On top of a grab sits a cradle that holds its exchangeable coupler head. Two upright cheeks carry the head's pins; design the cheek.

Take the line through the two pin axes as zero height. The pins are 34.75 mm in diameter, for 35 mm bores, and 264 mm apart. The grab's top face is 44 mm below them. A base plate lies on it, 12.7 mm thick, 372 mm long and 157 mm wide, with a cheek along each long edge. Each pin has a keeper on the outside, whose M10 bolt sits 58 mm from the pin's axis toward the middle; keepers may go on either cheek.

When the grab is dragged sideways, a pin pulls on each cheek with 30 kN, up or down. Both bores must line up across the cradle, which as a whole fits under our boring head. We need 400 a year.

The cheek is a 12.7 mm S355 plate, 380 mm long and 86 mm high, laser cut and welded along the base plate's edge. Its foot is level with the base plate's underside, so the full thickness of the base backs the weld.

A hanging grab makes the pins pull upward. Above each bore 24.6 mm of plate remains, and 30 kN shears it with 30,000 / (2 × 24.6 × 12.7) = 48 N/mm². Beyond each bore there is 40.5 mm to the plate's end, and the upper corners are rounded to 22 mm.

The two M10 threads lie 74 mm from the middle. Both cheeks have them, though keepers are fitted on one side only; this keeps it to one kind of plate.

The bores are roughed in the loose plate and finished at 35 mm through both cheeks after welding. That removes the weld's distortion and puts them on one axis. They have 1 mm lead-ins for the pins, and leave them 0.25 mm of play.

CAD program (CadQuery, mm):

```python
"""Cradle cheek. The pins lie on x."""

import cadquery as cq

T13 = 12.7
T19 = 19.05
LEAD_IN = 1.0  # chamfer at the bores' mouths
HINGE_Z = 350
FRAME_TOP_Z = 190
CRADLE_FLAG_PITCH = 58
CHEEK_LENGTH = 380
CHEEK_HEIGHT = 86
CHEEK_CORNER = 22
CRADLE_PIN_D, CRADLE_PIN_Y, CRADLE_PIN_Z = 35, 132, 603
CRADLE_Z = HINGE_Z + FRAME_TOP_Z + T19
CRADLE_PIN_PLACES = [(s * CRADLE_PIN_Y, 0) for s in (-1, 1)]
CRADLE_KEEPER_PLACES = [(s * (CRADLE_PIN_Y - CRADLE_FLAG_PITCH), 0) for s in (-1, 1)]


cheek = (
    cq.Workplane("XY", origin=(0, CRADLE_Z - CRADLE_PIN_Z, 0))
    .box(CHEEK_LENGTH, CHEEK_HEIGHT, T13, centered=(True, False, False))
    .edges("|Z")
    .edges(">Y")
    .fillet(CHEEK_CORNER)
)

# pin bores with a lead-in at both mouths
cheek = (
    cheek.faces(">Z")
    .workplane(origin=(0, 0, T13))
    .pushPoints(CRADLE_PIN_PLACES)
    .hole(CRADLE_PIN_D)
    .edges("%CIRCLE")
    .edges(cq.selectors.RadiusNthSelector(0))
    .chamfer(LEAD_IN)
)

result = (
    cheek.faces(">Z")
    .workplane(origin=(0, 0, T13))
    .pushPoints(CRADLE_KEEPER_PLACES)
    .hole(10)  # M10 for the keepers
)
```
